Where a toy dog's head meets its chest there is a joint to hide, and the pink collar does it. It goes on when head and body are already closed.
- Datum: floor under the dog's waist pin; x tailward, z up; mm.
- Neck: round, about 20.8 across, its axis through (-20, 0, 32.9) and tilted 26°, so that the collar lies low at the throat and high at the nape. The jowls bulge just above it.
- Throat: a slot 2.1 wide, 1.8 high and 1.3 deep at (-29, 0, 27.6), tilted likewise.
- Nape: two windows in a 1.3 wall, 1.7 wide and 1.6 high, centred 2.3 either side of the middle at z 38.3, where the wall's outer face lies at x -10.7.
- It should read as a buckled, stitched strap, with the buckle always in front.
- 300,000 a year.

It can't slip over a finished head, so the ring is open at the nape with a 1.2 mm gap, and soft pink TPE lets it spread round the neck. A lug on each end then presses into a window. The barbs are 2.4 mm across and the windows 1.7 mm, so they squeeze through and spread behind the wall.

A key at the throat, 2 x 1.7 mm and 1.2 mm deep, stops the collar from turning and keeps the buckle in front.

The band is 4.5 mm high and 2.1 mm thick. Its bore hugs the neck at a radius of 10.4 mm up to half its height, then flares by 1 mm to clear the jowls. Buckle, prong, keeper loop, two eyelets and the stitches are moulded on. They are shallow, and in this soft material they strip out of a mould parted round the middle.

CAD program (CadQuery, mm):

```python
"""Collar. The origin is the ring's middle and z its axis; COLLAR places it on the dog, from whose datum CLASP_X and CLASP_Z are measured.
Angles run from the back (+x) round the dog's right side to the front."""

import math
import cadquery as cq

LEAD_IN = 0.3  # the lugs' tips are narrower by this on each side
COLLAR_AT, COLLAR_TILT, COLLAR_R, COLLAR_T, COLLAR_H, COLLAR_FLARE = (-20, 0, 32.9), 26, 10.4, 2.1, 4.5, 1  # the bore hugs the neck and flares under the jowls
KEY_L, KEY_W, KEY_H = 1.2, 2, 1.7  # inside the throat, keeps the buckle in front
COLLAR_GAP, CLASP_Y, CLASP_Z, CLASP_W, CLASP_H, CLASP_BARB, CLASP_X = 1.2, 2.3, 37.55, 1.6, 1.5, 0.4, (-10.2, -12.6, -13.9)  # root, barb, tip
BUCKLE_FROM, BUCKLE_TO, BUCKLE_H, BUCKLE_BAR, BUCKLE_FRONT, BUCKLE_RELIEF = 189, 225, 5.8, 1, 1.7, 0.55
STUD_ANGLES, STUD_D, LOOP_ANGLE, LOOP_SPAN = (239, 271), 1.8, 281, 9
STITCH_RUNS, STITCH_PITCH, STITCH_Z = [(7, 26), (203, 22)], 7, 1.4  # first angle and number
COLLAR = cq.Location(COLLAR_AT, (0, 1, 0), -COLLAR_TILT)

outer = COLLAR_R + COLLAR_T


def band(start, sweep, r0, r1, height, z=0, radius=0):
    section = cq.Sketch().push([((r0 + r1) / 2, z)]).rect(r1 - r0, height).reset()
    if radius:
        section = section.vertices().fillet(radius)
    return (
        cq.Workplane("XZ")
        .placeSketch(section)
        .revolve(sweep, (0, 0, 0), (0, 1, 0))
        .rotate((0, 0, 0), (0, 0, 1), start)
    )


bar, length = math.degrees(BUCKLE_FRONT / outer), BUCKLE_TO - BUCKLE_FROM

outline = (
    cq.Workplane("XY")
    .moveTo(outer - 0.12, -COLLAR_H / 2)
    .threePointArc((outer, 0), (outer - 0.12, COLLAR_H / 2))
    .lineTo(COLLAR_R + COLLAR_FLARE, COLLAR_H / 2)
    .lineTo(COLLAR_R, 0)
    .lineTo(COLLAR_R + 0.05, -COLLAR_H / 2)
    .close()
)
strap = cq.Sketch().face(outline.wires().val()).vertices(">Y or <Y").fillet(0.4)
collar = cq.Workplane("XZ").placeSketch(strap).revolve(360, (0, 0, 0), (0, 1, 0))
collar = collar.union(cq.Workplane("XY").box(2 * KEY_L, KEY_W, KEY_H).translate((-COLLAR_R, 0, -KEY_H / 2)))
collar = collar.cut(cq.Workplane("XY").box(outer, COLLAR_GAP, 2 * COLLAR_H).translate((outer, 0, 0)))

# lugs
clasp_plane = cq.Plane(COLLAR.inverse * cq.Location((0, 0, CLASP_Z)))
root, barb, tip = CLASP_X
side = [(root, CLASP_W / 2), (barb, CLASP_W / 2), (barb, CLASP_W / 2 + CLASP_BARB), (tip, CLASP_W / 2 - LEAD_IN)]
lug = side + [(x, -y) for x, y in side[::-1]]
for y0 in (-CLASP_Y, CLASP_Y):
    collar = collar.union(
        cq.Workplane(clasp_plane).polyline([(x, y + y0) for x, y in lug]).close().extrude(CLASP_H)
    )

# buckle
buckle = (
    band(BUCKLE_FROM, length, outer - 0.7, outer + BUCKLE_RELIEF, BUCKLE_H, radius=0.45)
    .cut(band(BUCKLE_FROM + bar, length, outer - 0.2, outer + 2, BUCKLE_H - 2 * BUCKLE_BAR))
    .union(band(BUCKLE_FROM + 1, length / 2.5, outer - 0.3, outer + BUCKLE_RELIEF + 0.15, 0.7, radius=0.25))  # prong
)
collar = collar.union(buckle)
collar = collar.union(
    band(LOOP_ANGLE - LOOP_SPAN / 2, LOOP_SPAN, outer - 0.7, outer + 0.4, COLLAR_H + 0.6, radius=0.45)
)  # keeper loop

# eyelets
eyelet = (
    cq.Workplane("XY", origin=(outer - 0.05, 0, -0.1))
    .moveTo(0, STUD_D / 2 - 0.15)
    .circle(0.22)
    .revolve(360, (0, 0, 0), (1, 0, 0))
)
for angle in STUD_ANGLES:
    collar = collar.union(eyelet.rotate((0, 0, 0), (0, 0, 1), angle))

stitches = [
    band(first + i * STITCH_PITCH, STITCH_PITCH * 0.6, outer - 0.3, outer + 0.08, 0.35, z).val()
    for first, count in STITCH_RUNS
    for i in range(count)
    for z in (-STITCH_Z, STITCH_Z)
]
collar = collar.union(cq.Workplane("XY").newObject(stitches))

result = collar
```
